Design the cutting blade for a mower disc that spins at 2,800 rpm. Three blades hang under each disc, free to swing, on shoulder screws 65.5 mm from its axis. The shoulder is 6 mm thick and 1.1 mm long. The disc's edge is at a radius of 80 mm.

Running, the tips should reach about 90 mm. However the blade swings, nothing may pass 91.3 mm, because the next disc's blades come that close. After hitting a stone the blade must be able to fold back completely under the disc. The two discs of a mower turn in opposite directions, and one blade has to serve both.

It cuts wet grass and meets twigs and grit; owners replace it themselves. We need 180,000 a year, plus spares.

A light blade does least harm and loads its screw least, so this one is 35 x 18 x 0.6 mm and weighs about 2.5 g. At 2,800 rpm it pulls with 0.0025 kg × 0.072 m × (293/s)² = 15 N, which presses the hole's edge with only 4 to 5 MPa.

The 6.3 mm hole lies 11 mm from the inner end. Running, the outer corners reach 90 mm; swung to the worst angle they reach 91.1. As it folds back, the short end's corners reach 79.7 mm at most, just inside the disc's edge.

Stainless 420 hardens and still resists wet grass. Blades are pierced and cut off from strip of their own width, then hardened. Both long edges are ground from below at 20 degrees, so the same blade cuts in either direction.

CAD program (OpenSCAD, mm):

```openscad
// Blade. The origin lies on the hole's axis, 65.5 from the disc's axis, at the blade's underside; x runs toward the outer end, z up.

$fn = 96;
eps = 0.01;

BLADE = [35, 18, 0.6];
BLADE_EYE = 6.3;
BLADE_HOLE = 11;

length = BLADE[0];
width = BLADE[1];
t = BLADE[2];
blade_bevel = t / tan(20);

// sketch in (y, z), extruded along x
module side(x0, x1) {
    translate([x0, 0, 0])
        rotate([90, 0, 90])
            linear_extrude(height = x1 - x0)
                children();
}

difference() {
    side(-BLADE_HOLE, length - BLADE_HOLE)
        polygon([
            [width / 2, t],
            [-width / 2, t],
            [-width / 2 + blade_bevel, 0],
            [width / 2 - blade_bevel, 0]
        ]);
    translate([0, 0, -eps])
        cylinder(d = BLADE_EYE, h = t + 2 * eps);
}
```
